Two equal reduction steps of 2.6 to 1 sit between a worm wheel and the output gear of a small toy gearbox. One gear design must serve both places.

Datum: output axis, gearbox floor z = 0, mm. Module 0.5, pressure angle 20°.
- Pins: 1.5 mm steel, 12.5 from the output axis, in a row that starts with the worm wheel's pin, each 9.0 from the next.
- Room along the pins, between bosses of case and lid: z 1.3 to 11.0 in the lower place, 7.95 to 17.65 in the upper.
- Output gear: 40 teeth, profile shift -0.3, z 1.9 to 6.45, 20.6 across.
- Worm wheel: 20 teeth at z 11.2 to 14.2; its pinion, 10 teeth with shift +0.3, z 14.2 to 18.4.
- Load: the output clutch slips at 0.33 N·m greased, 0.45 dry, which puts 33 or 45 N on the last mesh.
- Greased for life, indoors.
- 600,000 a year, six per toy.

With 9.0 mm between pins and a 10-tooth pinion, the step of 2.6 fixes the wheel at 26 teeth. Ten teeth would be badly undercut, so the pinion has a shift of +0.3 and the wheel -0.3, which keeps the centre distance.

The pinion is 6.8 mm long for both places. In the lower one it lifts the wheel over the output gear. In the upper one it spans from the lower gear's wheel to above the worm wheel's teeth.

Acetal runs on a steel pin without a bush; the hole is 1.6 mm. At 600,000 a year I mould it, with all teeth in one mould half so that pinion and wheel stay concentric.

With all 33 N on one tip, the root sees 6 x 33 x 0.88 / (4.55 x 0.83²) = 56 MPa, under the yield of about 65. A dry clutch would give 76 MPa, so the clutch must stay greased.

The part in FreeCAD (millimetres):

```python
"""Middle gear. Its origin is on its own pin's axis, at the free end of the pinion, which stands at z = 1.45 or 8.1 in the gearbox."""

import math
import FreeCAD as App
import Part
from FreeCAD import Vector

MODULE, PRESSURE_ANGLE, BACKLASH, SHIFT = 0.5, 20, 0.1, 0.3
PINION_TEETH = 10
MIDDLE_TEETH = 26
MIDDLE_FACE = 2.6
MIDDLE_PINION_FACE = 6.8
PIN_D = 1.5


def prism(face, z0, z1):
    solid = face.extrude(Vector(0, 0, z1 - z0))
    solid.translate(Vector(0, 0, z0))
    return solid


def polar(r, angle):
    return Vector(r * math.cos(angle), r * math.sin(angle), 0)


def teeth(count, shift=0.0):
    """The face of an involute wheel with a tooth on +x."""
    alpha, pitch_r = math.radians(PRESSURE_ANGLE), MODULE * count / 2
    base_r, tip_r, root_r = pitch_r * math.cos(alpha), pitch_r + MODULE * (1 + shift - abs(shift) / 3), pitch_r - MODULE * (1.25 - shift)
    thickness = MODULE * (math.pi / 2 + 2 * shift * math.tan(alpha)) - BACKLASH / 2
    start_r = max(base_r, root_r + MODULE / 4)
    step = 2 * math.pi / count

    def flank(r, hand, turn):
        roll = math.acos(min(base_r / r, 1))
        return polar(r, turn + hand * (thickness / (2 * pitch_r) + math.tan(alpha) - alpha - math.tan(roll) + roll))

    radii = (start_r, (start_r + tip_r) / 2, tip_r)
    edges = []
    for k in range(count):
        turn = k * step
        edges += [
            Part.Arc(*[flank(r, -1, turn) for r in radii]).toShape(),
            Part.LineSegment(flank(tip_r, -1, turn), flank(tip_r, 1, turn)).toShape(),
            Part.Arc(*[flank(r, 1, turn) for r in radii[::-1]]).toShape(),
            Part.Arc(flank(start_r, 1, turn), polar(root_r, turn + step / 2), flank(start_r, -1, turn + step)).toShape(),
        ]
    return Part.Face(Part.Wire(edges))


gear = prism(teeth(PINION_TEETH, SHIFT), 0, MIDDLE_PINION_FACE)
gear = gear.fuse(prism(teeth(MIDDLE_TEETH, -SHIFT), MIDDLE_PINION_FACE, MIDDLE_PINION_FACE + MIDDLE_FACE)).removeSplitter()
gear = gear.cut(Part.makeCylinder((PIN_D + 0.1) / 2, MIDDLE_PINION_FACE + MIDDLE_FACE + 2, Vector(0, 0, -1)))

result = gear
Part.show(result)
```
